- Holds up one edge of a removable battery tray on a multirotor, and keeps the tray from lifting.
- Datum: the metal ring it stands on, with a 2.8 mm hole on the post's axis. A screw can reach 4.5 mm above the ring from below.
- The tray's underside is 16.5 mm above the ring.
- The tray has a keyhole: a 5.6 mm entry hole and a 3.5 mm slot through a web 1.2 mm thick. Above the web is a pocket 6.4 mm wide and 1.3 mm deep. The battery lies flat on top, so nothing may stand out of the pocket.
- Load: a 1.3 kg pack on four supports, at up to three times its weight.
- Outdoors; 800 a year.

The keyhole fixes the top. A 3 mm neck runs in the slot, and a 5 mm head passes the entry hole. The head's underside is 1.4 mm above the seat, 0.2 mm more than the web, so the tray slides freely. The head is 1 mm high and ends 0.1 mm below the pack.

Under the tray a 7 mm seat spreads the load; a foot of the same size stands on the ring. Between them the stem narrows to 4.5 mm to save mass, which still leaves 1 mm of metal round an M2.5 thread. That thread is 6.5 mm deep from below, more than the 4.5 mm the screw uses.

It is all round, so it is turned from 6061-T6 bar in one chucking and anodised.

CAD program (FreeCAD, mm):

```python
"""Short tray post."""

import FreeCAD as App
import Part
from FreeCAD import Vector

PITCH = {2.5: 0.45, 3: 0.5, 4: 0.7, 5: 0.8}
PLATE_T, GAP, RING_T = 2.5, 32, 3
Z_ARM = 379.5
Z_CEILING = Z_ARM + GAP / 2
Z_DECK = Z_CEILING + PLATE_T
TRAY_TOP = 420
TRAY_T = 2.5
POST_FOOT_D, POST_D, POST_NECK_D, POST_HEAD_D, POST_HEAD_H, POST_THREAD = 7, 4.5, 3, 5, 1, 6.5
KEY_WEB = 1.2
KEY_PLAY = 0.2
POST_H = TRAY_TOP - TRAY_T - Z_DECK


def drill(shape, place, d, depth):
    """A hole in the shape, down the place's Z."""
    hole = Part.makeCylinder(d / 2, depth, Vector(0, 0, -depth))
    return shape.cut(hole.transformed(place.toMatrix()))


def tap(shape, place, d, depth):
    """Blind thread, drilled four pitches deeper."""
    shape = drill(shape, place, d, depth)
    return drill(shape, place, d - PITCH[d], depth + 4 * PITCH[d])


def turned_part(profile):
    """A half section of (radius, z), revolved about Z."""
    points = [Vector(r, 0, z) for r, z in profile]
    face = Part.Face(Part.makePolygon(points + points[:1]))
    return face.revolve(Vector(0, 0, 0), Vector(0, 0, 1), 360)


def post_profile(seat):
    """Foot, stem, the tray's seat, and the neck and head that its keyhole takes."""
    chin, foot, stem, neck, head = seat + KEY_WEB + KEY_PLAY, POST_FOOT_D / 2, POST_D / 2, POST_NECK_D / 2, POST_HEAD_D / 2
    return [(0, 0), (foot, 0), (foot, 1.5), (stem, 4), (stem, seat - 3.5), (foot, seat - 1), (foot, seat), (neck, seat), (neck, chin), (head, chin),
            (head, chin + POST_HEAD_H - 0.3), (head - 0.3, chin + POST_HEAD_H), (0, chin + POST_HEAD_H)]


height = POST_H - RING_T

part = turned_part(post_profile(height))
part = tap(part, App.Placement(Vector(0, 0, 0), App.Rotation(Vector(1, 0, 0), 180)), 2.5, POST_THREAD)

result = part
Part.show(result)
```
